A peristaltic pump for pesticide squeezes its tube with three of these rollers.
- Each runs on a fixed stainless pin of 4 mm, whose axis circles 16.5 mm from the pump's centre.
- The tube, 8 mm bore and 11.2 mm outside, lies against a track of 26 mm radius. The roller must press it fully shut, since the stopped pump is also the valve.
- Two cheeks beside the roller stand 18 mm apart.
- The pump turns at up to 420 rpm, either way, with 0.6 N m for all three rollers.
- There is no lubrication, and a split tube may wet it.
- 48,000 a year.

The diameter follows from the squeeze. Two tube walls of 1.6 mm make 3.2 mm. A 14 mm roller leaves 26 - 16.5 - 7 = 2.5 mm, or 2.6 with the play on its pin, so the tube is pressed 0.6 mm beyond closed. More would only cost torque and tube life.

Acetal runs dry on stainless steel, and at 48,000 a year moulding is the obvious way. The bore is 4.2 mm in the middle and opens slightly toward both ends, for draft.

A solid roller would sink and go out of round, so it is cored from each end. That leaves a hub and a rim of 1.3 to 1.8 mm and a 2.4 mm web. The length of 17.6 mm gives 0.2 mm at each cheek. The outside is crowned by 0.1 mm in radius: the ends don't cut into the tube, and the mould can part at the crown.

CAD program (build123d, mm):

```python
"""Pump roller. About its middle: slightly crowned, and cored from both ends."""

from build123d import *

def both_y(points):
    return [*points, *((p[0], -p[1], *p[2:]) for p in reversed(points) if p[1])]


ROLLER_D = 14
ROLLER_L = 17.6
ROLLER_PIN = 4


def outline(points, radius=0, inset=0, on=Plane.XY):
    """A polygon, moved in by inset, with rounded corners."""
    area = sum(a[0] * b[1] - a[1] * b[0] for a, b in zip(points, [*points[1:], points[0]]))
    ring = [Vector(*p) for p in (points if area > 0 else points[::-1])]
    inward = [(b - a).normalized().rotate(Axis.Z, 90) for a, b in zip(ring, ring[1:] + ring[:1])]
    moved = [p + (m + n) * (inset / (1 + m.dot(n))) for p, m, n in zip(ring, inward[-1:] + inward[:-1], inward)]
    with BuildSketch(on) as sketch:
        Polygon(*[(p.X, p.Y) for p in moved], align=None)
        if radius > 0:
            fillet(sketch.vertices(), radius)
    return sketch.sketch


def turned(profile, radius=0, on=Plane.XY, mode=Mode.ADD):
    """Feature: a profile of (radius, height) revolved about the plane's normal."""
    section = outline(profile, radius, on=Plane(on.origin, on.x_dir, -on.y_dir))
    revolve(section.faces(), Axis(on.origin, on.z_dir), mode=mode)


bore, radius, end = ROLLER_PIN / 2 + 0.1, ROLLER_D / 2, ROLLER_L / 2
with BuildPart() as part:
    turned(both_y([(bore, 0), (bore + 0.1, end), (3.5, end), (3.7, 1.2), (5.2, 1.2), (5.4, end), (radius - 0.1, end), (radius, 0)]))

result = part.part
```
